In the gearbox of a small walking toy, this compound gear passes the drive from an acetal pinion to an acetal output wheel. It turns on a fixed 2 mm steel pin between two bosses 7.0 mm apart. From the first boss, the driving pinion covers everything up to 2.7 mm, and the output wheel lies between 3.2 and 6.5 mm. Whenever its clutch slips, the output wheel slides up to 0.5 mm toward the first boss.

All teeth are module 0.5 at 20°. The driving pinion has 10 teeth, shifted +0.3, at a centre distance of 10.5 mm; the output wheel has 36 teeth, shifted -0.3, at 11.5 mm. The output slips at 0.17 N m at most, and this gear runs at up to 290 rpm with grease. 100,000 a year are needed.

The centre distances fix 32 teeth for the wheel and 10 for the pinion. Both mates are acetal, so this gear is moulded in nylon (PA6): unlike plastics wear less on each other.

At slip the pinion carries 0.17 N m / 9 mm = 19 N over the output wheel's 3.3 mm. The large wheel sees only 47 mN m / 8 mm = 6 N, so 2.2 mm of width is enough there. The pinion is 4.4 mm long and covers the output wheel's full width.

Shifting the pinion by +0.3 reduces undercut and leaves 1.0 mm between its root and the bore. The wheel is shifted -0.3 to suit its mate and thinned for 0.1 mm of backlash. The bore is 2.1 mm, and end play is 0.4 mm. With all that play on one side, the large wheel reaches 0.4 + 2.2 = 2.6 mm from the first boss. The output wheel slides to 2.7 mm at slip, so just 0.1 mm is left between them: neither the large wheel's width nor the end play may grow.

A pin-point gate enters a well 0.5 mm deep in the wheel's face, so that its stub doesn't stand proud.

The model, in FreeCAD:

```python
"""Third gear. It turns about z; the first boss's face is at z = -5.4, and distances from it run toward -z."""

import math
import FreeCAD as App
import Part
from FreeCAD import Vector

DRAFT = 0.7
JOURNAL = 0.1
MODULE, SHIFT, BACKLASH = 0.5, 0.3, 0.1
STAGES = [(8, 28), (10, 30), (10, 32), (10, 36)]  # pinion and wheel, from the motor on: 121 to 1
WHEEL_X = [(-0.4, -2.6), (-3, -5.2), (-5.6, -7.8), (-8.6, -11.9)]
PINION_END_X = [-5.5, -8.1, -12.2]
GATE_WELL, GATE_R = (2.4, 0.5), [4, 4, 4, 5]  # in each wheel's face: across and deep, and how far from its axis
PIN_D = 2


def cosd(angle):
    return math.cos(math.radians(angle))


def sind(angle):
    return math.sin(math.radians(angle))


def tand(angle):
    return math.tan(math.radians(angle))


def toward(start, length, angle):
    return Vector(start[0] + length * cosd(angle), start[1] + length * sind(angle), 0)


def peg(at, d, z0, z1, draft=DRAFT):
    """A round peg or hole of diameter d at z0; it narrows toward z1 by the draft."""
    foot, way, length = Vector(at[0], at[1], z0), Vector(0, 0, z1 - z0), abs(z1 - z0)
    if draft:
        return Part.makeCone(d / 2, d / 2 - length * tand(draft), length, foot, way)
    return Part.makeCylinder(d / 2, length, foot, way)


def lead_in(at, d, mouth, inward):
    """A chamfer of 0.3 at the mouth of a bore."""
    return peg(at, d + 0.6, mouth, mouth + 0.4 * inward, 45)


def toothed(teeth, shift, backlash):
    """An involute gear of 20 degrees, with a tooth on the x axis."""
    pitch = MODULE * teeth / 2
    base, tip, root = pitch * cosd(20), pitch + MODULE * (1 + shift), pitch - MODULE * (1.25 - shift)

    def involute(r):
        angle = math.acos(base / max(r, base))
        return math.degrees(math.tan(angle) - angle)

    half = math.degrees((MODULE * (math.pi / 2 + 2 * shift * tand(20)) - backlash) / 2 / pitch) + involute(pitch)
    low = max(base, root)
    flank = [(r, half - involute(r)) for r in (low, (low + tip) / 2, tip)]
    edges = []
    for k in range(teeth):
        middle = 360 * k / teeth
        up, down = ([toward((0, 0), r, middle + way * a) for r, a in flank] for way in (-1, 1))
        feet = [toward((0, 0), root, middle + a) for a in (-flank[0][1], flank[0][1], 360 / teeth - flank[0][1])]
        if root < base:
            edges.append(Part.makeLine(feet[0], up[0]))
        edges += [Part.Arc(*up).toShape(), Part.makeLine(up[2], down[2]), Part.Arc(*down[::-1]).toShape()]
        if root < base:
            edges.append(Part.makeLine(down[0], feet[1]))
        edges.append(Part.makeLine(feet[1], feet[2]))
    return Part.Face(Part.Wire(edges))


def gate_at(stage):
    """The floor of the well that keeps the gate's stub below a wheel's running face."""
    return (GATE_R[stage], 0, WHEEL_X[stage][0] - GATE_WELL[1])


def wheel(stage):
    (front, back), (*well_at, floor) = WHEEL_X[stage], gate_at(stage)
    profile = toothed(STAGES[stage][1], -SHIFT, BACKLASH).translated(Vector(0, 0, front))
    blank = profile.extrude(Vector(0, 0, back - front))
    return blank.cut(peg(well_at, GATE_WELL[0], front, floor))


def pinion(stage, z0, z1):
    profile = toothed(STAGES[stage][0], SHIFT, 0).translated(Vector(0, 0, z0))
    return profile.extrude(Vector(0, 0, z1 - z0))


stage = 2

gear = wheel(stage).fuse(pinion(stage + 1, WHEEL_X[stage][1], PINION_END_X[stage])).removeSplitter()
gear = gear.cut(peg((0, 0), PIN_D + JOURNAL, 1, -15, 0))
gear = gear.cut(lead_in((0, 0), PIN_D + JOURNAL, PINION_END_X[stage], 1))

result = gear.removeSplitter()
Part.show(result)
```
